The robot's discharge nozzle stands on an upright post above its aiming arm. The post's lower piece is steel strip, 33 mm wide and 4 mm thick, and ends 67 mm above the arm's centre line. The upper piece, which clamps the hose, is 36 mm wide and 2.5 mm thick and starts at 155 mm. Their inner faces lie in one plane.

Join the two. The hose's centre is 213 mm up, and there the post must survive a 50 N knock at right angles to the strips' faces. The jet's 15 N recoil acts along the faces. The arm's motor lifts the post, so keep it light. One a year.

There are 88 mm to bridge, and both neighbours offer a flat face in the same plane. A straight strip welded to those faces does it without a bend. It runs from 53 to 169 mm, so it laps each neighbour by 14 mm.

The knock decides the section, because it bends the strip across its thickness. The strip is 19 mm wide and 4 mm thick. Five 8 mm holes save 8 g but leave only 11 mm of width. At the lowest, 91 mm up, the knock gives 50 × 122 = 6,100 N mm on 29 mm³, or 208 MPa.

That is why the steel is S355: mild steel would be close to its 235 MPa yield. At 3 mm thick the same place would see 370 MPa and bend for good.

Recoil acts along the width, where the strip is far stiffer. Outline and holes are one laser cut.

CAD program (CadQuery, mm):

```python
"""Post stem."""

import cadquery as cq

POST_T = 4
POST_STEM = (19, 53, 169)
POST_HOLES = [91 + 13 * k for k in range(5)]


def make_strip(width, start, end, t, holes, corner=2):
    """A flat strip along y, with holes (y, diameter) on its middle line."""
    strip = (
        cq.Workplane("XY")
        .center(0, (start + end) / 2)
        .rect(width, end - start)
        .extrude(t)
        .edges("|Z")
        .fillet(corner)
    )
    for y, d in holes:
        strip = strip.cut(cq.Workplane("XY").center(0, y).circle(d / 2).extrude(t))
    return strip


result = make_strip(*POST_STEM, POST_T, [(y, 8) for y in POST_HOLES], 1)
```
